Design the lever that locks a removable cabinet onto a robot's deck. A push on a paddle must free it. 60 a year, indoors, with spills possible.

Positions in mm from the pivot's centre, as (aft, up). The pivot is a 6 mm pin with 4 mm between its head and the bracket.
- Catch on the cabinet: its rear face ends at (112, 48) and leans forward 23 degrees as it rises; its lowest edge is 47 up. It pulls aft with 200 N and must not force the lever open.
- A fixed 6 mm pin at (65, -17) has to end the swing at both ends, 5 degrees apart.
- The paddle is screwed on at (152, 0) and (168, 0).
- A coil spring, 10 mm inside, pushes up at (90, -10).
- An 18 mm inductive sensor faces up at (-60, -12), with a range of 5 mm. It must see the shut lever and lose it when the catch is free.
- The plate below is at -36.

All the functions lie in one plane, so a single laser-cut plate of 3 mm mild steel does them, zinc plated.

The hook rises to 54 mm and overlaps the catch's face by nearly 6. It has the same 23 degree rake, so a line square to the face's lower end passes within 1 mm of the pivot. Higher up, the pull has at most 7 mm of lever to open the hook; friction of 0.1, with about 120 mm of lever, outweighs that. At the hook's root, 18 by 3 mm, bending gives about 57 MPa.

Five degrees lower the hook by about 10 mm, so it clears the catch by nearly 3. A curved slot, 6.2 mm wide, runs on the fixed pin and ends the swing both ways.

A tail reaches 70 mm ahead of the pivot. Shut, its edge is 2 mm from the sensor; pressed, it rises 5.2 mm and goes out of range. That edge is only 3 mm wide, a small target, so the gap has to be set with care.

An 8 mm nib keeps the spring in place.

The model, in CadQuery:

```python
"""Latch lever. About its pivot. Its tail leaves the sensor as the hook goes down."""

import math
import cadquery as cq


def tan(degrees):
    return math.tan(math.radians(degrees))


STEEL = 3
CLEAR = {2.5: 2.9, 3: 3.4, 4: 4.5, 5: 5.5, 6: 6.6, 8: 9}  # ISO 273 medium
LATCH_PIVOT, LATCH_GUIDE, LATCH_SWING, LATCH_PIN_D, LATCH_PLAY, LEVER_H = (170, 428), (235, 411), 5, 6, 0.2, 20
HOOK_Y, HOOK_Z, HOOK_W, HOOK_RAKE, CATCH_Z = 283, 482, 20, 23, 475  # the catch passes 26 over the paddle, clear of a finger
LATCH_SPRING_Y, LATCH_SPRING = 260, (1, 12, 7, 40)  # wire, outside, coils, free length
PADDLE_SCREW_Y = (322, 338)
LATCH_SENSOR = (0, 110)
SENSOR = (18, 60)
LEVER_Z = LATCH_PIVOT[1] - LEVER_H / 2


def hook_face_y(z):
    return HOOK_Y - (z - CATCH_Z) * tan(HOOK_RAKE)


def here(y, z):
    return (y - LATCH_PIVOT[0], z - LATCH_PIVOT[1])


def rounded_plate(at, width, height, radius, centered=(True, True)):
    plate = cq.Workplane("XY").box(width, height, STEEL, centered=(*centered, False))
    return plate.edges("|Z").fillet(radius).translate((*at, 0))


top, throat, guide = LEVER_Z + LEVER_H, CATCH_Z - 5, here(*LATCH_GUIDE)


def by_guide(degrees, out=0, along=0):
    """A point beside the guide pin's path, out from the pivot and along the swing."""
    angle = math.atan2(guide[1], guide[0]) + math.radians(degrees)
    radius = math.hypot(*guide) + out
    return (radius * math.cos(angle) - along * math.sin(angle),
            radius * math.sin(angle) + along * math.cos(angle))


bar = rounded_plate((-LEVER_H / 2, 0), PADDLE_SCREW_Y[1] + 8 - LATCH_PIVOT[0] + LEVER_H / 2, LEVER_H, 4, (False, True))
hook = (
    cq.Workplane("XY")
    .polyline([
        here(hook_face_y(throat), top - 1), here(HOOK_Y + HOOK_W, top - 1), here(HOOK_Y + HOOK_W, CATCH_Z - 3),
        here(hook_face_y(HOOK_Z) + 3, HOOK_Z), here(hook_face_y(HOOK_Z), HOOK_Z), here(hook_face_y(throat), throat),
    ])
    .close()
    .extrude(STEEL)
)
tail = rounded_plate(here(LATCH_SENSOR[1] - SENSOR[0] / 2 - 1, LEVER_Z),
                     LATCH_PIVOT[0] - LATCH_SENSOR[1] + LEVER_H, LEVER_H / 2, 2, (False, False))
guide_lug = rounded_plate((guide[0], guide[1] + 3), 20, 24, 4)
nib = rounded_plate(here(LATCH_SPRING_Y, LEVER_Z), LATCH_SPRING[1] - 4, 12, 2)  # a nib inside the spring

pin_r = (LATCH_PIN_D + LATCH_PLAY) / 2
guide_slot = (
    cq.Workplane("XY")
    .moveTo(*by_guide(0, pin_r))
    .threePointArc(by_guide(LATCH_SWING / 2, pin_r), by_guide(LATCH_SWING, pin_r))
    .threePointArc(by_guide(LATCH_SWING, 0, pin_r), by_guide(LATCH_SWING, -pin_r))
    .threePointArc(by_guide(LATCH_SWING / 2, -pin_r), by_guide(0, -pin_r))
    .threePointArc(by_guide(0, 0, -pin_r), by_guide(0, pin_r))
    .close()
    .extrude(STEEL)
)

result = (
    bar.union(hook).union(tail).union(guide_lug).union(nib)
    .cut(guide_slot)
    .pushPoints([(0, 0)]).circle(pin_r).cutThruAll()
    .pushPoints([here(y, LATCH_PIVOT[1]) for y in PADDLE_SCREW_Y]).circle(CLEAR[3] / 2).cutThruAll()
)
```
